An emergency stop button in a plastic box is to be fixed to a steel column, 1,300 mm above the floor.

- Column: a closed square tube with a flat face 200 mm wide. It may not be drilled.
- Box: 68 mm square, facing away from the column. From its centre, two M4 screws sit at 20 mm to the right and 27 mm up, seen from the front, and at the opposite corner. The lead enters through the middle of its back.
- The lead is 5 mm thick, comes along the column's face, and must not be exposed behind the box.
- The button is struck by hand, 500 N.
- No more than 100 mm off the column.
- Dusty, indoor hall.
- 40 a year.

The lead has to get behind the box, and the column can't be opened, so the mount itself must be hollow. A 100 mm length of 80 x 80 x 4 square tube, welded upright to the column, gives a flat face for the box and a covered way for the lead, which enters at an open end and turns outward inside.

The saw does nearly all the work. The front wall then gets a 12 mm hole in the middle, wide enough for the 5 mm lead in a grommet, and two M4 threads at the box's diagonal. The 4 mm wall gives each thread one diameter of length, so no nuts are needed inside.

The tube is 32 mm longer than the box, 16 mm at each end. It stands 80 mm off the column, inside the limit. A 500 N blow bends the front wall between the side walls. Taken at the middle of a 76 mm span, it gives 500 x 76 / 4 = 9,500 N mm on 235 mm³ (88 x 4² / 6, beside the hole), or about 40 MPa, far under the 235 MPa at which plain structural steel yields. The side walls, 800 mm² of steel, bear under 1 MPa.

CAD program (CadQuery, mm):

```python
"""Stop mount. It lies along x, which runs up the column from the mount's lower end; the box's face is on top, at z = 40, and the column's face is at z = -40."""

import cadquery as cq

STOP_MOUNT = (80, 80, 4, 8)
STOP_MOUNT_LENGTH = 100
STOP_BOX_SCREW, STOP_BOX_SCREWS, STOP_BOX_ENTRY = (4, 8), [(-20, -27), (20, 27)], 12


def tube(size, length):
    """A hollow section about the x axis."""
    w, h, wall, r = size
    along = (False, True, True)
    bore = (
        cq.Workplane("XY")
        .box(length, w - 2 * wall, h - 2 * wall, centered=along)
        .edges("|X")
        .fillet(r - wall)
    )
    return cq.Workplane("XY").box(length, w, h, centered=along).edges("|X").fillet(r).cut(bore)


size = STOP_MOUNT
length = STOP_MOUNT_LENGTH
x = STOP_MOUNT_LENGTH / 2
top = cq.Workplane("XY", origin=(0, 0, size[1] / 2))

result = (
    tube(size, length)
    .copyWorkplane(top)
    .pushPoints([(x - b, a) for a, b in STOP_BOX_SCREWS])
    .hole(STOP_BOX_SCREW[0], size[1] / 2)
    .copyWorkplane(top)
    .pushPoints([(x, 0)])
    .hole(STOP_BOX_ENTRY, size[1] / 2)
)
```
